In a 12 kV circuit breaker a cast resin rod pushes the live contact stem up and pulls it down. We need the metal end piece that sits in the top of this rod and joins it to the stem. Heights count from the underside of the stem's nut.

- Nut: M12, 18 mm across flats. From above, another stud reaches down to 19 mm inside it.
- Resin: begins 1 mm below the nut, 30 mm across at the top and 38 mm further down.
- Earthed metal in the same rod begins 75 mm below the nut. The resin between must stand 75 kV impulse.
- Load: 2,400 N upward when closed, and a sharp pull at each of 10,000 openings. The piece must neither slip nor turn in the resin when the rod is screwed in.
- It carries no current.

Make 6,000 a year.

Since no current passes, strength counts and conductivity doesn't: C45 bar, turned, threaded and zinc-plated.

The body is 22 mm thick and reaches 53 mm down, which leaves 75 - 53 = 22 mm of resin before the earthed metal. At 75 kV that is 3.4 kV/mm on average. A sharp edge would concentrate the field there, so the lower end has a 5 mm radius.

Smooth steel would work loose in the resin. A groove 10 mm wide with a 17 mm root gives a ring of 153 mm² that holds against the pull, and two flats, 19 mm apart, let the resin turn the stud.

The M12 end is 17 mm long and so stops 2 mm short of the other stud. The 22 mm shoulder, not the thread's end, therefore meets the nut and takes the push: 2,400 N on about 135 mm² of nut face is 18 MPa. A 3 mm relief beside the shoulder, 9.4 mm at its root, lets the nut come fully home.

The model, in build123d:

```python
"""Rod stud. Its z is the height in the whole breaker: the underside of the stem's nut lies at z = 205 (STUD_TOP).

The sizes of terminal, flexible link and washers only set that height.
"""

from build123d import *

LOWER_Z = 237
TERMINAL_FLAT = 15
STEM_M = 12
LINK_Z = LOWER_Z - TERMINAL_FLAT  # underside of the lower terminal
PACK_T = 5
FOIL_T = 2 * PACK_T  # the flexible link's two copper packs, clamped between the stem's end and the washers
FOIL_R = 14
STEM_Z = LINK_Z + 2 * FOIL_R + FOIL_T  # end of the open moving stem
PRESSURE_WASHER, STEM_WASHER = (30, 13, 6), (29, 13, 3)  # outside, bore and thickness, to DIN 7349 and DIN 6796
STEM_NUT_L, STEM_NUT_Z = 36, STEM_Z - FOIL_T - PRESSURE_WASHER[2] - STEM_WASHER[2]
STUD_D, STUD_Z, STUD_TOP, STUD_THREAD = 22, 152, STEM_NUT_Z - STEM_NUT_L, 17
STUD_GROOVE, STUD_FLATS, STUD_RELIEF = (17, 162, 10), (19, 178, 12), (9.4, STUD_TOP, 3)
UP = (Align.CENTER, Align.CENTER, Align.MIN)


def half_section(*corners):
    """The (radius, z) section of a turned piece."""
    with BuildSketch(Plane.XZ) as section:
        Polygon(*corners, align=None)
    return section.sketch


def groove(root, z, width):
    """A groove round the z axis of the piece at hand, from z on."""
    revolve(half_section((root / 2, z), (2 * root, z), (2 * root, z + width), (root / 2, z + width)), Axis.Z, mode=Mode.SUBTRACT)


def two_flats(across, z, length):
    """Flats toward +x and -x on the round piece at hand, from z on."""
    with Locations((-across, 0, z), (across, 0, z)):
        Box(across, across, length, align=UP, mode=Mode.SUBTRACT)


def stud_outside():
    with BuildPart() as stud:
        revolve(half_section((0, STUD_Z), (STUD_D / 2, STUD_Z), (STUD_D / 2, STUD_TOP), (0, STUD_TOP)), Axis.Z)
        fillet(stud.edges().filter_by(GeomType.CIRCLE).sort_by(Axis.Z)[0], 5)
        groove(*STUD_GROOVE)
        two_flats(*STUD_FLATS)  # the epoxy turns it by these
    return stud.part


with BuildPart() as stud:
    add(stud_outside())
    with Locations((0, 0, STUD_TOP)):
        Cylinder(STEM_M / 2, STUD_THREAD, align=UP)
    chamfer(stud.edges().sort_by(Axis.Z)[-1], 1.2)
    groove(*STUD_RELIEF)

result = stud.part
```
